A planet carrier turning at up to 1,600 rpm needs a smooth face to run against when it drifts to the end of its play. The face must keep the carrier off an aluminium plate with a 13 mm centre hole, through which a 4 mm motor shaft runs on into the carrier, and three countersunk screw heads, 6.7 mm across, on an 11 mm radius. The plate lies 0.6 mm behind the ends of a fixed ring's internal teeth, whose roots are 31.25 mm across; behind the teeth the ring is bored to 31.8 mm. The turning carrier has three rounded lobes that reach 13.1 mm from the axis, and it must keep 0.3 mm of play to the level of the tooth ends. Only its own weight and chance forces push it, in grease. Plan for 1,000 a year.

Steel lobes would wear soft aluminium and catch on the screw recesses, so a hard, plain ring goes between. Spring steel strip is bought hard and to thickness, and laser cutting leaves nothing more to machine. The burr must come off both edges, though: the lobes sweep across the bore's edge, and a burr would eat into the washer's small play.

At 0.5 mm thick it has 0.1 mm of play in the 0.6 mm gap, so the plate never clamps it. The outside diameter of 31.5 mm fits the 31.8 mm bore and is larger than the tooth roots. The washer therefore rests on the ends of the teeth and can't drop toward the carrier. The 19 mm bore clears the shaft and leaves a band 3.6 mm wide under the tip of each lobe. There are no tabs or holes: if the washer creeps round, it does no harm.

CAD program (CadQuery, mm):

```python
"""Upper thrust washer."""

import cadquery as cq

WASHER_T = 0.5
UPPER_WASHER_ID, UPPER_WASHER_OD = 19, 31.5

result = (
    cq.Workplane("XY")
    .circle(UPPER_WASHER_OD / 2)
    .circle(UPPER_WASHER_ID / 2)
    .extrude(WASHER_T)
)
```
